This part bolts a 400 W servo motor to its machine, closes its front and carries the front bearing. Datum: mounting face and shaft axis, depths rearward, mm.

- Machine: 80 square, pilot 70 h7 x 3 high, four M6 on a 90 circle at 45°, driven from behind.
- Bearing: 35 x 11, front face at 1, free to slide; a 34.2 wave washer needs 2 ahead of it. Shaft: 15.
- Frame: end at 11.5, bore 74.07, free to 15. A 2 mm dowel at (15.5, -36.5) stands 3.5 out. M3 tie screws at (21, 35.5) and every 90° from there, tips at 4.7.
- Potted winding: from 10, between diameters 36 and 68.
- Some variants add a seal cover inside the pilot: three M2.5 on a 44.5 circle, first at 90°.

Loads: 371 N radial at the bearing, 3.82 N m. The frame joint must stop water jets. 20,000 a year.

Pilot, bearing seat and frame spigot must share one axis, so one piece carries all three. At 20,000 a year I die-cast it in A380 and then turn those faces.

The flange is 8 mm thick. Behind it the corners are recessed 14.5 mm for the M6 heads and their key. The seat is 35.01 mm, so the bearing slides, in a hub with 3 mm of wall. The hub stops at 9.5, short of the winding.

Between hub and rim the web thins to 3 mm, where a groove inside the pilot makes room for the seal cover. Nine ribs that taper to 2 mm stiffen it. Small bosses behind the three M2.5 holes keep them blind, so they let no water in.

The spigot is 74.06 mm, a transition fit, and ends at 14.5. Its groove, 1.3 wide and 0.8 deep, takes a 1 mm O-ring. The dowel's hole is 2.2 mm: the dowel sets the angle and leaves centring to the spigot. The tie screws find 6.8 mm of thread.

The part in build123d (millimetres):

```python
"""Front bracket. z = 0 is the mounting face, and +z points toward the shaft's tip: the brief's depths are -z here.

A name that ends in _AT is a depth behind the mounting face.
"""

from math import cos, radians, sin, tan
from build123d import *

SIZE = 80
HALF = SIZE / 2
RECESS, RECESS_R, EDGE_R = 14.5, 7, 1.2  # corner recesses: the key's way to the mounting screws
FRAME_AT = 11.5
DRAFT, CORE_DRAFT, CAST_R = 1, 3, 1
LEAD_IN, EDGE_BREAK = 0.4, 0.3
SCREW_X, SCREW_Y = 21, 35.5  # tie screws lie on one side of each recess; on the other, at COVER_SCREWS, this part has only blind cores
TIE_SCREWS = [(SCREW_X, SCREW_Y), (-SCREW_Y, SCREW_X), (-SCREW_X, -SCREW_Y), (SCREW_Y, -SCREW_X)]
COVER_SCREWS = [(-x, y) for x, y in TIE_SCREWS]
PRY_WIDTH, PRY_DEEP, PRY_HIGH = 7, 1.8, 1
DOWEL = (2, 8)
DOWEL_PLACE = (15.5, -36.5)
DOWEL_PLAY = 0.2
DOWEL_ROOM = 4
FLANGE_THICK, FLANGE_R = 8, 5
PILOT_D, PILOT_HIGH, PILOT_PLAY = 70, 3, 0.015  # the middle of h7
MOUNT_PCD, MOUNT_D = 90, 7
GROOVE_D, BOSS_D, BOSS_HIGH, BOSS_CHAMFER, NOSE_D, SHAFT_HOLE_D = 50, 39, 2.5, 0.8, 32, 19
OIL_SEAL_PCD, OIL_SEAL_ANGLE = 44.5, 90  # three M2.5 in the groove take the oil seal's cover of other versions
OIL_SEAL_TAP_DEEP, OIL_SEAL_DRILL_DEEP, OIL_SEAL_BOSS_D = 4, 5.5, 6  # blind
FRONT_WEB, FRONT_HUB_D, FRONT_HUB_AT, FRONT_POCKET_D = 3, 41, 9.5, 70
RIBS, RIB_THICK, RIB_AT = 9, 2, 8.5
FRONT_SPIGOT = 3
SEAL_GROOVE_WIDE = 1.3
SEAL_GROOVE_DEEP = 0.8
SEAL_LAND = 0.8
LOBE_CORE_D, LOBE_CORE_DEEP = 4.6, 8
TIE_MOUTH_D, TIE_MOUTH_DEEP = 3.4, 4.5  # the tie screws' tips show in these
WASHER_ROOM = 2
FRAME_BORE = 74
FRONT_WIDENING = 0.07
SPIGOT_PLAY = 0.01
FRONT_SPIGOT_D = FRAME_BORE + FRONT_WIDENING - SPIGOT_PLAY
FRONT_BEARING = (15, 35, 11, 21.4)  # 6202
FRONT_BEARING_AT = 1
SEAT_PLAY = 0.01  # the middle of H7
FRONT_SEAT_D = FRONT_BEARING[1] + SEAT_PLAY
FRONT_SEAT_FLOOR = WASHER_ROOM - FRONT_BEARING_AT


def polar(radius, angle):
    return radius * cos(radians(angle)), radius * sin(radians(angle))


def slope(angle):
    return tan(radians(angle))


def pattern(diameter, count, start):
    return [polar(diameter / 2, start + 360 * k / count) for k in range(count)]


MOUNT_HOLES = pattern(MOUNT_PCD, 4, 45)
OIL_SEAL_HOLES = pattern(OIL_SEAL_PCD, 3, OIL_SEAL_ANGLE)


def rounded(corners, z=0, plane=Plane.XY):
    """An outline through corners (x, y) or (x, y, radius)."""
    with BuildSketch(plane.offset(z)) as outline:
        Polygon(*[corner[:2] for corner in corners], align=None)
        for x, y, *radius in corners:
            if any(radius):
                fillet(outline.vertices().sort_by_distance((x, y, 0))[0], *radius)
    return outline.sketch


def profile(*points):
    """Half of a round piece's section, as (radius, z)."""
    return rounded(points, plane=Plane.XZ)


def annulus(outside, inside, z=0):
    with BuildSketch(Plane.XY.offset(z)) as ring:
        Circle(outside / 2)
        Circle(inside / 2, mode=Mode.SUBTRACT)
    return ring.sketch


def circles(places, diameter, z=0):
    with BuildSketch(Plane.XY.offset(z)) as holes:
        with Locations(*places):
            Circle(diameter / 2)
    return holes.sketch


def spun(corners, angle):
    c, s = cos(radians(angle)), sin(radians(angle))
    return [(x * c - y * s, x * s + y * c, radius) for x, y, radius in corners]


def repeated(corners, count, start=0):
    return [corner for k in range(count) for corner in spun(corners, start + 360 * k / count)]


FLAT = HALF - RECESS
BODY_CORNERS = repeated([(HALF, FLAT, EDGE_R), (FLAT, FLAT, RECESS_R), (FLAT, HALF, EDGE_R)], 4)


def pry_notches(z):
    with BuildSketch(Plane.XY.offset(z)) as notches:
        with GridLocations(SIZE, 0, 2, 1):
            RectangleRounded(2 * PRY_DEEP, PRY_WIDTH, 1)
    return notches.sketch


def front_pocket():
    """The ribbed room behind the flange."""
    end = FRAME_AT + FRONT_SPIGOT
    hub_root = FRONT_HUB_D / 2 + (FRONT_HUB_AT - FRONT_WEB) * slope(CORE_DRAFT)
    rim_root = FRONT_POCKET_D / 2 - (end - FRONT_WEB) * slope(CORE_DRAFT)
    with BuildPart() as pocket:
        revolve(profile((hub_root, -FRONT_WEB), (rim_root, -FRONT_WEB), (FRONT_POCKET_D / 2, -end), (0, -end),
                        (0, -FRONT_HUB_AT), (FRONT_HUB_D / 2, -FRONT_HUB_AT)), Axis.Z)
        with BuildSketch(Plane.XY.offset(-FRONT_WEB)):
            with PolarLocations((FRONT_HUB_D + FRONT_POCKET_D) / 4, RIBS, OIL_SEAL_ANGLE):
                Rectangle((FRONT_POCKET_D - FRONT_HUB_D) / 2 + 2, RIB_THICK + 2 * (RIB_AT - FRONT_WEB) * slope(CORE_DRAFT))
        extrude(amount=FRONT_WEB - RIB_AT, taper=CORE_DRAFT, mode=Mode.SUBTRACT)
        extrude(circles(OIL_SEAL_HOLES, OIL_SEAL_BOSS_D, -FRONT_WEB), amount=FRONT_WEB - RIB_AT, taper=CORE_DRAFT, mode=Mode.SUBTRACT)
        fillet([edge for floor in pocket.faces().group_by(Axis.Z)[-1] for edge in floor.edges()], CAST_R)
    return pocket.part


def flange(deep):
    """The square flange, with a blend into each corner recess behind it."""
    with BuildPart() as body:
        Box(2 * SIZE, 2 * SIZE, FLANGE_THICK, align=(Align.CENTER, Align.CENTER, Align.MAX))
        extrude(rounded(BODY_CORNERS), amount=-deep, taper=DRAFT)
        fillet(body.faces().filter_by(Plane.XY).sort_by(Axis.Z)[1].inner_wires()[0].edges(), CAST_R)
        with BuildSketch():
            RectangleRounded(SIZE, SIZE, FLANGE_R)
        extrude(amount=-deep, taper=DRAFT, mode=Mode.INTERSECT)
    return body.part


pilot, seat, spigot, end = (PILOT_D - PILOT_PLAY) / 2, FRONT_SEAT_D / 2, FRONT_SPIGOT_D / 2, FRAME_AT + FRONT_SPIGOT
with BuildPart() as bracket:
    add(flange(FRAME_AT))
    revolve(profile((0, PILOT_HIGH), (pilot - LEAD_IN, PILOT_HIGH), (pilot, PILOT_HIGH - LEAD_IN), (pilot, -FRAME_AT),
                    (spigot, -FRAME_AT), (spigot, LEAD_IN - end), (spigot - LEAD_IN, -end), (0, -end)), Axis.Z)
    add(front_pocket(), mode=Mode.SUBTRACT)
    # Groove and stepped boss inside the pilot
    revolve(profile((NOSE_D / 2 - EDGE_BREAK, PILOT_HIGH), (GROOVE_D / 2 + LEAD_IN, PILOT_HIGH), (GROOVE_D / 2, PILOT_HIGH - LEAD_IN), (GROOVE_D / 2, 0), (BOSS_D / 2, 0),
                    (BOSS_D / 2, BOSS_HIGH - BOSS_CHAMFER), (BOSS_D / 2 - BOSS_CHAMFER, BOSS_HIGH), (NOSE_D / 2, BOSS_HIGH),
                    (NOSE_D / 2, PILOT_HIGH - EDGE_BREAK)), Axis.Z, mode=Mode.SUBTRACT)
    # Bearing seat, H7: the outer ring slides in it
    revolve(profile((0, PILOT_HIGH), (SHAFT_HOLE_D / 2, PILOT_HIGH), (SHAFT_HOLE_D / 2, FRONT_SEAT_FLOOR), (seat, FRONT_SEAT_FLOOR),
                    (seat, LEAD_IN - FRONT_HUB_AT), (seat + LEAD_IN, -FRONT_HUB_AT), (0, -FRONT_HUB_AT)), Axis.Z, mode=Mode.SUBTRACT)
    extrude(annulus(SIZE, FRONT_SPIGOT_D - 2 * SEAL_GROOVE_DEEP, -FRAME_AT - SEAL_LAND), amount=-SEAL_GROOVE_WIDE, mode=Mode.SUBTRACT)
    extrude(pry_notches(-FRAME_AT), amount=PRY_HIGH, taper=5, mode=Mode.SUBTRACT)
    extrude(circles(COVER_SCREWS, LOBE_CORE_D, -FRAME_AT), amount=LOBE_CORE_DEEP, taper=CORE_DRAFT, mode=Mode.SUBTRACT)
    extrude(circles(TIE_SCREWS, TIE_MOUTH_D), amount=-TIE_MOUTH_DEEP, taper=2, mode=Mode.SUBTRACT)
    with Locations(*MOUNT_HOLES):
        Hole(MOUNT_D / 2)
    with Locations(*TIE_SCREWS):
        Hole(3 / 2)
    for diameter, deep in ((2.5, OIL_SEAL_TAP_DEEP), (2.05, OIL_SEAL_DRILL_DEEP)):
        extrude(circles(OIL_SEAL_HOLES, diameter), amount=-deep, mode=Mode.SUBTRACT)
    extrude(circles([DOWEL_PLACE], DOWEL[0] + DOWEL_PLAY, -FRAME_AT), amount=DOWEL_ROOM, mode=Mode.SUBTRACT)
    # The mouths that a hand meets are chamfered
    for places, diameter, z, way in ((MOUNT_HOLES, MOUNT_D, 0, -1), (MOUNT_HOLES, MOUNT_D, -FLANGE_THICK, 1), (TIE_SCREWS, TIE_MOUTH_D, 0, -1),
                                     (OIL_SEAL_HOLES, 2.5, 0, -1), ([(0, 0)], SHAFT_HOLE_D, PILOT_HIGH, -1)):
        extrude(circles(places, diameter + 2 * EDGE_BREAK, z), amount=2 * way * EDGE_BREAK, taper=45, mode=Mode.SUBTRACT)

result = bracket.part
```
